A camera on a tunnel trolley looks out through a glass window, and this ring holds the glass in its housing. We need 100 a year.

Heights are from the glass's outer face:
- The glass is 72 mm across and 3 mm thick. It rests on an O-ring, which is squeezed correctly when the ring's foot reaches the housing's shoulder, at height 0, from 72.4 mm across outward.
- The housing has an M76 × 1 thread from 2 mm up to its rim at 9 mm. Below the thread is a groove 76.4 mm across, with two 3 mm drain holes on opposite sides. When the camera leans, one of them is at the lowest point.
- A lens cap's plug, 63.9 mm across, goes 5 mm into the ring.

The camera may point straight up or lean 58° from upright, so the ring and glass form a cup that fills with drips. It must drain whatever angle the thread stops at. The ring comes out when a window is changed, and mustn't stand above the rim.

The ring screws down until it meets the housing's shoulder, so the shoulder, not the fitter's hand, sets the seal's squeeze. Its foot is 74.4 mm across: it covers the glass's edge and laps 1 mm of shoulder all round.

The bore is 64 mm, to take the cap, and the height 9 mm, flush with the rim. The thread begins above the foot, after a chamfer, which leaves a 1 mm channel between the foot and the groove's wall.

For drainage, four slots 7 mm wide and 2 mm high cross the foot, 45° apart. Water passes through them into the channel and runs round to the drain holes, so the ring's final angle doesn't matter while the camera points straight up.

On a camera that leans 58° one slot isn't enough: if its two openings stop at the sides, water stands 4.8 mm deep (9 × cos 58°) against the glass's lower edge before it spills over the rim. With four slots, one of their eight openings always comes within 17° of the lowest point, and only about 1 mm of water stays.

Two 2.5 mm holes in the top, 3 mm deep, take a pin spanner. The ring is turned and threaded from 6061-T6, parted off, slotted, drilled and anodised.

CAD program (CadQuery, mm):

```python
"""Window ring. z = 61 is the glass's outer face, the brief's height 0; the barrel is the housing."""

import cadquery as cq

NEAR, FAR = -1, 1
SIDES = (NEAR, FAR)
BARREL_TOP = 70
WINDOW_T = 3
WINDOW_Z = 58
RING_THREAD = 76
RING_BORE = 64
WEEP_SLOT = (7, 2)


def drill(at, d, depth):
    """A blind hole's tool, down from the given point. It ends in the drill's point."""
    outline = [(0, 0), (d / 2, 0), (d / 2, -depth), (0, -depth - 0.3 * d)]
    return cq.Workplane("XZ", origin=at).polyline(outline).close().revolve(360, (0, 0, 0), (0, 1, 0))


RING_Z = WINDOW_Z + WINDOW_T
RING_OUTSIDE = [(RING_THREAD / 2 - 0.8, RING_Z), (RING_THREAD / 2 - 0.8, RING_Z + 2.5), (RING_THREAD / 2, RING_Z + 3.3), (RING_THREAD / 2, BARREL_TOP)]
RING_PINS = [(s * (RING_BORE + RING_THREAD - 1) / 4, 0, BARREL_TOP) for s in SIDES]

# Screwed down to the barrel's shoulder with a pin spanner, which squeezes the glass's seal by 22%
part = (
    cq.Workplane("XZ")
    .polyline(RING_OUTSIDE + [(RING_BORE / 2, BARREL_TOP), (RING_BORE / 2, RING_Z)])
    .close()
    .revolve(360, (0, 0, 0), (0, 1, 0))
)
for pin in RING_PINS:
    part = part.cut(drill(pin, 2.5, 3))

# on a leaning camera, one of the eight openings always comes near the lowest point
weep_slot = cq.Workplane("XY", origin=(0, 0, RING_Z)).rect(WEEP_SLOT[0], 2 * RING_THREAD).extrude(WEEP_SLOT[1])
for angle in (0, 45, 90, 135):
    part = part.cut(weep_slot.rotate((0, 0, 0), (0, 0, 1), angle))

result = part
```
